- End stop for a sliding post in a robot's lift: it keeps the deck from rising too far.
- It sits on the post's lower end face, which is the datum: 24.94 mm diameter, with a central M8 thread 16 mm deep.
- It travels in a housing bore of 35 mm without touching. After 61 mm of rise it must strike a ledge whose opening is 26 mm across, with a 0.5 mm chamfer.
- The housing is aluminium.
- With the deck down, a gear turns 31 mm below the datum.
- Load: 7.5 kN if the motor drives the lift against all four stops.
- Greasy, some dust. 1200 a year.

A turned disc of S235, 33 mm across and 8 mm thick, does this job. The diameter leaves 1 mm all round in the 35 mm bore and still laps the ledge by 3.5 mm. Less the chamfers, about 230 mm² touch, so 7.5 kN presses on the aluminium with some 32 MPa.

One countersunk M8 screw holds it. The cone centres the collar on the post, which a plain clearance hole would not, and the head stays flush, 23 mm above the gear.

Thickness is set by bending between the ledge and the screw's head: about 90 MPa at full load, well under the steel's 235 MPa. It also leaves 3.5 mm of straight hole above the countersink.

CAD program (CadQuery, mm):

```python
"""Stop collar. z counts up from the ground under the robot, with the deck down; the datum, the post's lower end face, is at z = 74."""

import cadquery as cq

CLEAR = {3: 3.4, 4: 4.5, 5: 5.5, 6: 6.6, 8: 9}
SUNK = 2.24  # an ISO 10642 head is so many diameters across
COLLAR_Z = 66
COLLAR_T = 8

COLLAR_D = 33


def make_stop_collar(m=8, edge=0.5):
    return (
        cq.Workplane("XY", origin=(0, 0, COLLAR_Z))
        .circle(COLLAR_D / 2)
        .extrude(COLLAR_T)
        .edges("%CIRCLE")
        .chamfer(edge)
        .faces("<Z")
        .workplane(origin=(0, 0, COLLAR_Z))
        .cskHole(CLEAR[m], SUNK * m, 90)
    )


result = make_stop_collar()
```
